The front half of a mobile robot's base needs a smooth white shell. Datum: the floor under the wheel axle's middle.

- It meets a rear half at the axle's vertical plane with a 1.6 mm gap, and a skirt at 105 mm height, where the outline is 438 mm wide and reaches 254 mm forward.
- It ends at 320 mm height, just under a fixed cap.
- It must slide off forward past a scanner, 76 mm across, that stands 46 mm ahead and rises through its top.
- Two sonars in 32 mm holders look out level at x ±96, 149 mm up.
- A depth camera looks out 40 degrees upward from a point 237 mm ahead and 139 mm up; three lenses, 25 mm apart.
- Screws may reach the frame at x ±44, 259 mm up.
- A strap bonded inside each side, 122 mm up, reaches 18 mm behind the axle's plane; the rear half is screwed to it.
- The tyres reach 188 mm out and 173 mm up.
- It carries little more than itself and the sonars. 150 a year, without hardened moulds.

At this volume, and without hardened moulds, a shell this large is vacuum-formed, in ABS with a finished wall of 3 mm. The front is formed together with the rear half as one tub, then cut apart, so one tool makes both and their outlines match. The tub has about 1.8 times the area of its foot, so the sheet must start at 6 mm: that leaves about 3.3 on average, and less toward the top. The shell narrows steadily from 438 mm at the foot to about 194 at the top, which frees it from a hollow tool.

The camera gets a nook with a floor that looks 40 degrees upward, drilled with three 16 mm lens holes. The nook's upright walls slope by 0.04 so they release too. A shallow panel, 2.5 mm deep, holds the two 4.5 mm screw holes.

The top opening runs 4 mm clear round the scanner and stays at least 84 mm wide from there to the rear edge. So the cover slides off forward without lifting anything. The holes for the sonars point level, across the tool's draw, so they are drilled in a jig after forming.

The model, in CadQuery:

```python
"""Front cover."""

import math
import cadquery as cq

WALL = 3
SEAM = 1.6
CLEAR = {2.5: 2.9, 3: 3.4, 4: 4.5, 5: 5.5, 6: 6.6}  # clearance holes, ISO 273
SIDES = (-1, 1)
SPINE_Y = 30  # the scanner's way out through the top runs back to here
SCANNER_Y = -46
SCANNER_D = 76
CREASE_Z = 105
COVER_TOP = 320
TAIL = 35  # how much further the rear half reaches at the foot
COVER_ROWS = [(CREASE_Z, 219, 219, 254, 254, 2.6, TAIL), (135, 216, 216, 247, 246, 2.6, 32), (164, 210, 211, 236, 234, 2.55, 28), (192, 202, 199, 221, 219, 2.45, 23),
              (222, 188, 168, 200, 202, 2.3, 17), (254, 166, 143, 173, 183, 2.15, 11), (287, 137, 119, 140, 158, 2.05, 5), (COVER_TOP, 104, 97, 106, 132, 2.1, 0)]
PANEL, PANEL_Z, PANEL_DEPTH, PANEL_SLOPE, PANEL_RAMP = (196, 44, 16), 259, 2.5, 42, 33
COVER_SCREW_X = 44
SONAR_Z = 149
SONAR_HOLDER_D = 32
SONAR_HOLDER_L = 22
SONAR_PROUD = 5
SONAR_FRONT_X = (-96, 96)
NOOK_W, NOOK_BACK, NOOK_R, WINDOW_AT, WINDOW_PITCH = 96, -228, 4, (0, -237, 139), 40
LENS_PITCH = 25
LENS_HOLE = 16
COVER_OPENING = (166, 82)
COVER_OPENING_Y = 20
SCANNER_GAP = 4


def blend(guides, u, v):
    """A point of the fair surface that closed guide outlines span: u runs round them, v from the first (0) to the last (1)."""
    weights = lambda t: [(1 - t) ** 3 / 6, (3 * t**3 - 6 * t**2 + 4) / 6, (-3 * t**3 + 3 * t**2 + 3 * t + 1) / 6, t**3 / 6]
    i, spans = math.floor(u), len(guides) - 1
    k = min(max(math.floor(v * spans), 0), spans - 1)
    across = lambda g: [sum(w * g[(i + j - 1) % len(g)][c] for j, w in enumerate(weights(u - i))) for c in range(3)]
    rows = [across(guides[min(max(k + j - 1, 0), spans)]) for j in range(4)]
    if k == 0:
        rows[0] = [2 * a - b for a, b in zip(rows[1], rows[2])]
    if k == spans - 1:
        rows[3] = [2 * a - b for a, b in zip(rows[2], rows[1])]
    return cq.Vector(*[sum(w * row[c] for w, row in zip(weights(v * spans - k), rows)) for c in range(3)])


def slopes(guides, u, v, step=0.002):
    """How that point moves with u and with v."""
    return [(blend(guides, u + du, v + dv) - blend(guides, u - du, v - dv)) * (0.5 / step) for du, dv in ((step, 0), (0, step))]


def closed_spline(points):
    """A smooth closed wire through points, evenly parametrized."""
    return cq.Wire.assembleEdges([cq.Edge.makeSpline(list(points), periodic=True, parameters=list(range(len(points) + 1)))])


def skin(guides, inset=0, past=0, sections=21):
    """The solid within that surface, lofted along z. inset makes it smaller all round; past carries it on beyond its rim."""

    def under(u, v):
        across, along = slopes(guides, u, v)
        return blend(guides, u, v) - across.cross(along).normalized() * inset

    def reaches(u, v, height):
        for _ in range(5):
            if abs(miss := height - under(u, v).z) > 0.02:
                v += miss / slopes(guides, u, v)[1].z
        return v

    rim, face, count, ribs = guides[0][0][2] - past, guides[-1][0][2] - inset, 2 * len(guides[0]), []
    for u in (j / 2 for j in range(count)):
        first, last = reaches(u, 0, rim), reaches(u, 1, face)
        rib = [under(u, first + (last - first) * k / sections) for k in range(sections + 1)]
        ribs.append([cq.Vector(rib[0].x, rib[0].y, rim), *rib[1:-1], cq.Vector(rib[-1].x, rib[-1].y, face)])
    return cq.Solid.makeLoft([closed_spline(points) for points in zip(*ribs)])


def both_sides(half):
    """A closed guide outline from its right half."""
    return tuple(half + [(-x, y, z) for x, y, z in half[-2:0:-1]])


def base_guides(rows):
    """Level outlines of a base shell, flattened at the sides by their facets."""
    guides = []
    for z, half, facet, front, rear, fullness, tail in rows:
        turns = [math.radians(-90 + 9 * k) for k in range(21)]
        reach = [(abs(math.cos(t)) ** fullness + abs(math.sin(t)) ** fullness) ** (-1 / fullness) for t in turns]
        guides.append(both_sides([(min(half * r * math.cos(t), facet), (rear - front) / 2 + ((rear + front) / 2 + tail * (t > 0)) * r * math.sin(t), z)
                                  for t, r in zip(turns, reach)]))
    return tuple(guides)


def spot(guides, x, z):
    """Point and outward normal of a base shell at x and z, on its front."""
    u, v = 0, 0.5
    for _ in range(8):
        p, (across, along) = blend(guides, u, v), slopes(guides, u, v)
        v += (z - p.z) / along.z
        u += (x - p.x) / across.x
    return p, across.cross(along).normalized()


def level(normal):
    return cq.Vector(normal.x, normal.y, 0).normalized()


COVER_GUIDES = base_guides(COVER_ROWS)
WINDOW_FACE = cq.Plane(WINDOW_AT, (1, 0, 0), (0, -math.cos(math.radians(WINDOW_PITCH)), math.sin(math.radians(WINDOW_PITCH))))
HOLDERS = [cq.Plane(p + level(n) * SONAR_PROUD, cq.Vector(0, 0, 1), level(n)) for p, n in (spot(COVER_GUIDES, x, SONAR_Z) for x in SONAR_FRONT_X)]
COVER_SCREWS = [cq.Plane(p - n * PANEL_DEPTH, cq.Vector(1, 0, 0), n) for p, n in (spot(COVER_GUIDES, x * COVER_SCREW_X, PANEL_Z) for x in SIDES)]


def panel_cutter(grow):
    """What the shallow front panel takes out of the cover; grow gives the same for the inside."""
    ramp, rings = math.tan(math.radians(PANEL_RAMP)), []
    for inset in (PANEL_DEPTH + 1, -1):
        more = grow * math.tan(math.radians(PANEL_RAMP / 2)) + (PANEL_DEPTH / 2 - inset) / ramp
        x, y, r = PANEL[0] / 2 + more, PANEL[1] / 2 + more, PANEL[2] + more
        half = (
            cq.Workplane("XY")
            .moveTo(0, y)
            .lineTo(x - r, y)
            .tangentArcPoint((x, y - r), relative=False)
            .lineTo(x, r - y)
            .tangentArcPoint((x - r, -y), relative=False)
            .lineTo(0, -y)
            .wire()
            .val()
        )
        flat = both_sides([q.toTuple() for q in half.positions([k / 28 for k in range(29)])])
        rings.append([p - n * (inset + grow) for p, n in (spot(COVER_GUIDES, qx, PANEL_Z + qy * math.cos(math.radians(PANEL_SLOPE))) for qx, qy, _ in flat)])
    point, normal = spot(COVER_GUIDES, 0, PANEL_Z)
    flatten = lambda points, off: [p + normal * (off - (p - point).dot(normal)) for p in points]
    wires = [closed_spline(r) for r in (flatten(rings[0], -40), *rings, flatten(rings[1], 15))]
    return cq.Solid.makeLoft(wires, True).cut(skin(COVER_GUIDES, PANEL_DEPTH + grow))


def nook_cutter(grow):
    """The nook of the low camera: a floor that looks upward, and an upright brow behind it."""
    nook = cq.Workplane("XY").box(2 * NOOK_W, 70, 140).translate(WINDOW_AT)
    walls = [WINDOW_FACE, cq.Plane((0, NOOK_BACK, WINDOW_AT[2]), (1, 0, 0), (0, -1, 0.04))]
    walls += [cq.Plane((side * NOOK_W / 2, 0, WINDOW_AT[2]), (0, 1, 0), (-side, 0, 0.04)) for side in SIDES]
    for wall in walls:
        nook = nook.cut(cq.Workplane(wall).workplane(offset=-grow).rect(800, 800).extrude(-300))
    return (
        nook.edges()
        .filter(lambda e: e.Center().y > WINDOW_AT[1] - 34 and e.Center().z < WINDOW_AT[2] + 69)
        .fillet(NOOK_R + grow)
        .val()
    )


def cover_outside():
    return skin(COVER_GUIDES).cut(panel_cutter(0), nook_cutter(0))


def cover_opening():
    """Open toward the seam at its full width, so that each cover slides off past the scanner and the two pillars that carry the cap."""
    return (
        cq.Sketch()
        .push([(0, COVER_OPENING_Y)])
        .rect(*COVER_OPENING)
        .reset()
        .vertices()
        .fillet(20)
        .reset()
        .push([(0, SCANNER_Y)])
        .circle(SCANNER_D / 2 + SCANNER_GAP)
        .reset()
        .push([(0, (SPINE_Y + SCANNER_Y) / 2)])
        .rect(SCANNER_D + 2 * SCANNER_GAP, SPINE_Y - SCANNER_Y)
        .reset()
        .clean()
    )


LENSES = [(k * LENS_PITCH, 0) for k in (-1, 0, 1)]

# formed, with the top opening and the sonar and screw holes cut
cover = (
    cq.Workplane(obj=cover_outside())
    .cut(cq.Workplane(obj=skin(COVER_GUIDES, WALL, 1).cut(panel_cutter(WALL), nook_cutter(WALL))))
    .cut(cq.Workplane("XY", origin=(0, 0, COVER_TOP)).placeSketch(cover_opening()).extrude(2 * WALL, both=True))
)
for holder in HOLDERS:
    cover = cover.cut(cq.Workplane(holder).workplane(offset=5).circle(SONAR_HOLDER_D / 2).extrude(-(SONAR_HOLDER_L + 5)))
for screw in COVER_SCREWS:
    cover = cover.cut(cq.Workplane(screw).circle(CLEAR[4] / 2).extrude(10, both=True))

# the front half, up to the seam
cover = cover.cut(cq.Workplane("XZ", origin=(0, -SEAM / 2, 0)).rect(800, 800).extrude(-400))
cover = cover.cut(cq.Workplane(WINDOW_FACE).workplane(offset=1).pushPoints(LENSES).circle(LENS_HOLE / 2).extrude(-(WALL + 2)))

result = cover
```
